- Front of a small air conditioner inside a fan housing: lets 270 m³/h into the evaporator and cold air out above it.
- Datums: the step below, the middle, and the cabinet's front flanges, which it lies on.
- Housing opening: 448 mm wide, 288 mm high. The pan's lip ends 33 mm up.
- Flange screws, 4.2 mm: ±212 mm, 95 and 255 mm up.
- Evaporator: -195 to +80 mm, 45 to 219 mm up.
- Cold outlet: -185 to +70 mm, 225 to 265 mm up. A foam frame of 273 x 58 mm round it needs a flat face.
- A sensor stands 6 mm in front of the flanges.
- Two plugs, pulled by hand, at +165 mm: one 30 x 21 mm, 175 mm up; one 20 mm round, 220 mm up.
- Load: handling and the foam's squeeze.
- 300 a year; only cheap tools.

At 300 a year, an injection mould for a face of 442 x 255 mm would not pay. I vacuum-form the cover in ABS over one raised tool, and a router cuts rim and openings.

The middle is raised by 9.9 mm. Behind its 2.1 mm wall that leaves 3.9 mm in front of the sensor, and the step stiffens the sheet. Its sides lean by 5°, so the part comes off the tool. The rim stays flat for the four screws.

The intake is 36 slots of 82 x 9 mm, all in front of the coil. They open 0.026 m², so the air passes at 0.075/0.026 = 2.9 m/s.

The outlet is 255 x 40 mm. The top row of slots ends 3.5 mm below its foam frame, which therefore lies on unbroken sheet.

One window of 56 x 96 mm serves both plugs. It leaves 13 mm for fingers at each side of the wider one.

CAD program (CadQuery, mm):

```python
"""Front cover. The step lies at z = 165, the middle at y = 0 and the face of the cabinet's front flanges at x = 24; the cover's outside looks toward -x."""

import cadquery as cq

CLEAR_4 = 4.5
COOLER_FRONT, COOLER_SIDE, COOLER_TOP = 24, 221, 451
PAN_RIM = 198
OUTLET_Y = (-185, 70)
OUTLET_Z = (390, 430)
OUTLET_R = 10
FRONT_X, FRONT_Y, FRONT_Z = 12, (-COOLER_SIDE, COOLER_SIDE), (PAN_RIM - 2, COOLER_TOP)
FRONT_WALL, FRONT_CORNER, FRONT_DRAFT = 2.1, 4, 5
FRONT_RISE = COOLER_FRONT - FRONT_WALL - FRONT_X
FRONT_FIELD_Y, FRONT_FIELD_Z, FRONT_FIELD_CORNER = 205, (203, 446), 12  # the raised part
FRONT_EDGE_R, FRONT_ROOT_R = 5, 2
FRONT_SLOT, FRONT_SLOT_PITCH, FRONT_SLOT_Z, FRONT_SLOT_ROWS = (82, 9), (89, 14), 219, 12
FRONT_SCREW_Y, FRONT_SCREW_Z = 212, (260, 420)
FRONT_WINDOW = (56, 96)  # for both plugs and the fingers on them
ENTRY_Y, ENTRY_Z = 165, (340, 385)  # the inlet for the feed, and the socket for the signal cable


def pair(offset, middle=0):
    return (middle - offset, middle + offset)


def within(limits, margin):
    return (limits[0] + margin, limits[1] - margin)


def row(first, last, count):
    return [first + (last - first) * k / (count - 1) for k in range(count)]


FRONT_SLOTS = [(y, FRONT_SLOT_Z + k * FRONT_SLOT_PITCH[1])
               for y in row(*pair(FRONT_SLOT_PITCH[0], sum(OUTLET_Y) / 2), 3) for k in range(FRONT_SLOT_ROWS)]
FRONT_SCREWS = [(y, z) for y in pair(FRONT_SCREW_Y) for z in FRONT_SCREW_Z]


def window(us, vs, radius):
    """A rounded rectangle between limits."""
    return (
        cq.Sketch()
        .push([(sum(us) / 2, sum(vs) / 2)])
        .rect(us[1] - us[0], vs[1] - vs[0])
        .reset()
        .vertices()
        .fillet(radius)
    )


def front_form(depth):
    """All that lies behind the front cover's face, from that depth under its outside."""
    rim = COOLER_FRONT - FRONT_WALL + depth
    plane = cq.Workplane("YZ", origin=(rim, 0, 0))
    field_y, field_z = pair(FRONT_FIELD_Y - depth), within(FRONT_FIELD_Z, depth)
    field = (
        plane.placeSketch(window(field_y, field_z, FRONT_FIELD_CORNER - depth))
        .extrude(-FRONT_RISE, taper=FRONT_DRAFT)
    )
    root = cq.selectors.BoxSelector(
        (rim - 0.1, field_y[0] - 1, field_z[0] - 1),
        (rim + 0.1, field_y[1] + 1, field_z[1] + 1),
    )
    return (
        plane.placeSketch(window(FRONT_Y, FRONT_Z, FRONT_CORNER))
        .extrude(FRONT_WALL)
        .union(field)
        .faces("<X").edges().fillet(FRONT_EDGE_R - depth)
        .edges(root).fillet(FRONT_ROOT_R + depth)
    )


face = cq.Workplane("YZ", origin=(FRONT_X, 0, 0))
outlet = face.placeSketch(window(OUTLET_Y, OUTLET_Z, OUTLET_R)).extrude(FRONT_WALL)
slots = face.pushPoints(FRONT_SLOTS).slot2D(*FRONT_SLOT).extrude(FRONT_WALL)
entry = (
    face.center(ENTRY_Y, sum(ENTRY_Z) / 2)
    .rect(*FRONT_WINDOW)
    .extrude(FRONT_WALL)
    .edges("|X")
    .fillet(OUTLET_R)
)
screws = (
    cq.Workplane("YZ", origin=(COOLER_FRONT - FRONT_WALL, 0, 0))
    .pushPoints(FRONT_SCREWS)
    .circle(CLEAR_4 / 2)
    .extrude(FRONT_WALL)
)

result = (
    front_form(0)
    .cut(front_form(FRONT_WALL))
    .cut(outlet)
    .cut(slots)
    .cut(entry)
    .cut(screws)
)
```
